Inside a plate reader, an L-shaped sheet wall separates the lamp from the optics. Its top ends 4.3 mm below the hood, and lamp light must not pass through that gap. This part closes it. Positions are from the centre of the hood's lamp opening, x to the right and y rearwards.

- Wall: the front run has its outer face at y -55, from x -122 to 80. The right run has its outer face at x 80 and ends at y 71. Both are 1.2 mm thick.
- Hood opening: 146 x 100 mm clear.
- Lifted out through the opening: a lamp up to 50.7 mm across, centred at y 23, with its socket reaching x 67.5; and a filter wheel from y -47 to 45.
- A switch stands in the opening from y -48.
- Screw heads, 5.5 mm across, sit under the hood at y 65, between x -55 and 55. The hood's underside is flat back to y 73.
- Warm air rises here; a cut-out trips at 70 °C.
- The wall's height may vary by a few tenths.
- 400 a year.

Soft foam closes the gap even where the wall's height varies. The part is a flat frame, 6 mm thick, cut with a steel-rule die and glued under the hood. The wall presses 6 - 4.3 = 1.7 mm into it, which takes up a few tenths of error.

The outer edge runs 6 mm beyond the wall at the front and on the right, so the wall's top edge meets foam there even if the frame is glued slightly out of place.

The hole is 138 x 99 mm, slightly smaller than the hood's opening. It still lets the lamp out, with about 1 mm behind the rim and 1.5 mm beside the socket, and it clears the switch by 1.5 mm.

The rear edge ends at y 59, about 3 mm short of the screw heads. The right-hand wall runs on to y 71, so a right web that also ended at y 59 would leave the wall's last 12 mm unsealed, and lamp light would pass there through the 4.3 mm gap. The right web, from x 69 to 86, therefore runs on to y 73, 2 mm past the wall's end; the screw heads end at x 55 and are not in its way. No wall lies under the left and rear webs. The narrowest web is 9.5 mm, wide enough to handle and glue without tearing. How the foam lasts in air near 70 °C is to be tested.

CAD program (build123d, mm):

```python
"""Hatch foam. The centre of the hood's lamp opening is at x -18, y 323 here; z 0 is the face glued to the hood."""

from build123d import *

TOP = 365
HATCH_FOAM = 6
HATCH_X = -18
HATCH_H = 14
HATCH_WALL = 2.5
OPENING = (146, 100)
OPENING_Y = 323
SWITCH_H = 17  # of a door switch whose door is shut
HOUSE = (-140, 62, 268, 394, TOP + HATCH_H - HATCH_WALL - SWITCH_H)


def oblong(x0, x1, y0, y1):
    return [(x0, y0), (x1, y0), (x1, y1), (x0, y1)]


with BuildPart() as seal:
    with BuildSketch():
        Polygon(*oblong(HOUSE[0], HOUSE[1] + 6, HOUSE[2] - 6, 382), align=None)
        Polygon(*oblong(HATCH_X + OPENING[0] / 2 - 4, HOUSE[1] + 6, 382, HOUSE[3] + 2), align=None)  # the right web runs on past the wall's end
        with Locations((HATCH_X, OPENING_Y)):
            RectangleRounded(OPENING[0] - 8, OPENING[1] - 1, 1, mode=Mode.SUBTRACT)
    extrude(amount=-HATCH_FOAM)

result = seal.part
```
